- One of two arms that carry a sprung distance-measuring wheel between them, under a tractor.
- Datum: the pivot axis; x toward the wheel, y up across the arm, in mm.
- Pivot at (0, 0) and wheel axle at (110, 0). Both have M12 ends with nuts that clamp the arm against a shoulder or a spacer.
- An 8 mm pin at (-24, 19.25) joins the arms, limits their swing and takes the springs' force. It must sit tight.
- On one arm a read head looks at a magnetic ring on the wheel, 45 mm from the wheel axle. It has a 16 mm nose, a 42 mm square flange and M4 screws on a 30 mm square.
- The wheel is 127 mm across. At rest the arm slopes 15° down, and it must clear a level floor by 20 mm.
- The springs press the wheel down with 18 to 28 N. It must not hop on joints in the floor. 80 a year.

The read head has to sit over its ring, so its 17 mm hole goes at (64, 0), 46 mm from the wheel axle, with four M4 threads round it. Both arms get these holes. One piece then serves either side, and on the second arm they stay empty.

The arm is a plain bar, 191 x 68 mm, in 12.7 mm S235. The springs alone would need far less. The weight doesn't help to keep the wheel on the floor: two arms of about 1.2 kg add some 11 N at the wheel, but also some 1.2 kg of inertia, so the springs bring it down more slowly after a joint. If the wheel hops, the arm must be made lighter. The thickness is there to give the 8 mm pin a long seat. Its hole is reamed 0.03 mm under size and chamfered on the face where the pin enters.

With 6 mm corners, the lowest point at rest is 23 mm above the floor. The axle holes are 12.2 mm for the M12 ends. The arm is laser cut, drilled and tapped, and then zinc plated.

CAD program (CadQuery, mm):

```python
"""Measuring arm. The brief's x and y are y and z here; x runs through the thickness, and the pin enters at x = 12.7."""

import cadquery as cq


def grid(du, dv, u=0, v=0):
    """Four points, du and dv to each side of (u, v)."""
    return [(u + a * du, v + b * dv) for a in (1, -1) for b in (1, -1)]


def shifted(points, u, v):
    return [(a + u, b + v) for a, b in points]


THICK = 12.7
LEAD_IN, TIGHT = 0.5, 0.03  # chamfer and undersize of the reamed holes that pins are pressed into
ARM_LONG = 110
DOWEL = 8
WIRE = 2.5
COIL_R = 14
STOP_PIN = (-24, COIL_R + WIRE / 2 + DOWEL / 2)
READER_U, READER_HOLES = 64, grid(15, 15)


result = (
    cq.Workplane("YZ")
    .center((ARM_LONG + 36 - 45) / 2, 0)
    .rect(ARM_LONG + 36 + 45, 68)
    .extrude(THICK)
    .edges("|X")
    .fillet(6)
    .faces(">X")
    .workplane(origin=(0, 0, 0))
    .pushPoints([(0, 0), (ARM_LONG, 0)])
    .hole(12.2)
    .pushPoints([STOP_PIN])
    .cskHole(DOWEL - TIGHT, DOWEL - TIGHT + 2 * LEAD_IN, 90)
    .pushPoints([(READER_U, 0)])
    .hole(17)
    .pushPoints(shifted(READER_HOLES, READER_U, 0))
    .hole(4)
)
```
